A tabletop therapy machine keeps its main circuit board above an opening in its base plate. This part closes the opening from below and carries the board, so that both come out together for service.

Datum: the centre of the opening, on the underside of the base plate.
- Opening: 84 × 104 mm.
- Threads in the base plate: four M4, on 70 × 118 mm.
- Board: 80 × 100 mm, with M3 fixings on 70 × 90 mm. Its underside lies 10 mm above the datum.
- The table is 10 mm below the datum. Nothing may touch it, screw heads of 3.1 mm included.
- Load: the board's weight, and a hand pressing connectors home.
- Indoor use; the underside may get damp when the table is wiped.
- 400 a year.

The part is a flat cover with two hole patterns, so it is laser cut from 2 mm DC01 steel and zinc plated against damp. It needs no bends.

At 94 × 132 mm it overlaps the opening by 5 mm along the long edges and 14 mm at the ends. The wider overlap holds the screws, whose centres lie 7 mm outside the opening's edge. Their holes are 4.5 mm, for M4 with some play.

Four 4.2 mm holes take clinched M3 standoffs, 12 mm long. Measured from the hatch's underside, they put the board 10 mm above the datum, and no loose nuts are needed. The 2 mm sheet and a 3.1 mm screw head together leave 4.9 mm above the table. Corners are rounded to 5 mm.

The model, in OpenSCAD:

```openscad
// Hatch. Its underside is at z = 0; the datum, on the base plate's underside, is at z = 2.

$fn = 96;

CLEAR_M4 = 4.5;
SHEET = 2;  // chassis steel
STANDOFF_HOLE = 4.2;
BOARD_HOLES = [70, 90];
HATCH_L = 94;
HATCH_W = 132;
HATCH_R = 5;
HATCH_PITCH = [70, 118];

module rounded_rectangle(l, w, r) {
    offset(r = r)
        square([l - 2 * r, w - 2 * r], center = true);
}

module hole_pattern(diameter, pitch) {
    for (x = [-1, 1], y = [-1, 1])
        translate([x * pitch[0] / 2, y * pitch[1] / 2])
            circle(d = diameter);
}

linear_extrude(height = SHEET)
    difference() {
        rounded_rectangle(HATCH_L, HATCH_W, HATCH_R);
        hole_pattern(CLEAR_M4, HATCH_PITCH);
        hole_pattern(STANDOFF_HOLE, BOARD_HOLES);
    }
```
